A machine's cover lifts on two hinges at its stern. Each hinge has a pair of these parts on the hull, with the cover's tongue between them.

Datum: the hinge pin's axis, x aft, z up.
- Pin: 16 mm, with 38.4 mm between its head and its clip.
- Tongue: 20 mm wide, swinging through 55 degrees.
- Hull: a 4 mm aluminium sheet whose outer face runs straight from (28, -213) to (-66, -25).
- Shut cover: its rear wall stands at x = -32, with its lower edge at z = -23. It must clear this part through the whole swing.
- Load: up to 1 kN a hinge, from gas springs and the open cover's stop.
- Rain and flood water.

The shop needs 240 a year.

The pin stands 70 mm off a sloping sheet, and the cover's edge comes down close beside it. A flat plate on edge reaches the pin with little bulk. It is laser-cut from 8 mm aluminium and welded to the sheet.

Two plates of 8 mm and a gap of 22 mm make 38 mm, which leaves the pin 0.4 mm of play and the tongue 2 mm. The hole is 16.3 mm. The head is round, 16 mm in radius, so it stays 16 mm clear of the cover's wall.

The foot is 75 mm long and sits low on the slope, so the plate's upper edge passes under the cover's lower edge. One plate takes 0.5 kN. The pin is up to 100 mm from the foot's middle, as it stands off the sheet and also further up the slope: 50 N m over 8 x 75² / 6, or 7 MPa at the foot. The arm bears the most beside the foot's upper end, where it is 49 mm wide and 74 mm from the pin: 37 N m over 8 x 49² / 6, or 12 MPa.

The part in CadQuery (millimetres):

```python
"""Hinge lug. Drawn in the machine's coordinates, x aft and z up: the pin's axis is at x = 952, z = 1270, and the plate is centred on y = 0."""

from math import acos, atan2, cos, dist, sin
import cadquery as cq

HULL_X = 900
HULL_BOTTOM = 140
HULL_TOP = 1245
STERN = [(HULL_X, HULL_BOTTOM), (HULL_X, 760), (980, 1057), (886, HULL_TOP)]  # the stern's outer face as (x, z), from the bottom up; the lug stands on the slope between the last two points
HINGE = (952, 1270)
PIN_D = 16
LUG_T = 8
LUG_R = 16


def slope_point(edge, v):
    """The point (x, z) on a slope of bow or stern, v up from its lower end."""
    knee, top = edge
    f = v / dist(knee, top)
    return (knee[0] + f * (top[0] - knee[0]), knee[1] + f * (top[1] - knee[1]))


def lug_outline(root, eye, r, plane="XY"):
    """A lug: straight from the ends of its root to a round end about its eye."""
    def touch(p, way):
        a = atan2(p[1] - eye[1], p[0] - eye[0]) + way * acos(r / dist(p, eye))
        return (eye[0] + r * cos(a), eye[1] + r * sin(a))

    a, b = root
    way = 1 if (b[0] - a[0]) * (eye[1] - a[1]) > (b[1] - a[1]) * (eye[0] - a[0]) else -1
    start = touch(a, -way)
    return (
        cq.Workplane(plane)
        .moveTo(*start)
        .lineTo(*a)
        .lineTo(*b)
        .lineTo(*touch(b, way))
        .tangentArcPoint(start, relative=False)
        .close()
    )


def lug(root, eye, r, hole, t):
    """A flat lug in the side view, centred on y = 0."""
    return (
        lug_outline(root, eye, r, "XZ")
        .moveTo(*eye)
        .circle(hole / 2)
        .extrude(t / 2, both=True)
    )


root = [slope_point(STERN[2:], v) for v in (95, 170)]

result = lug(root, HINGE, LUG_R, PIN_D + 0.3, LUG_T)
```
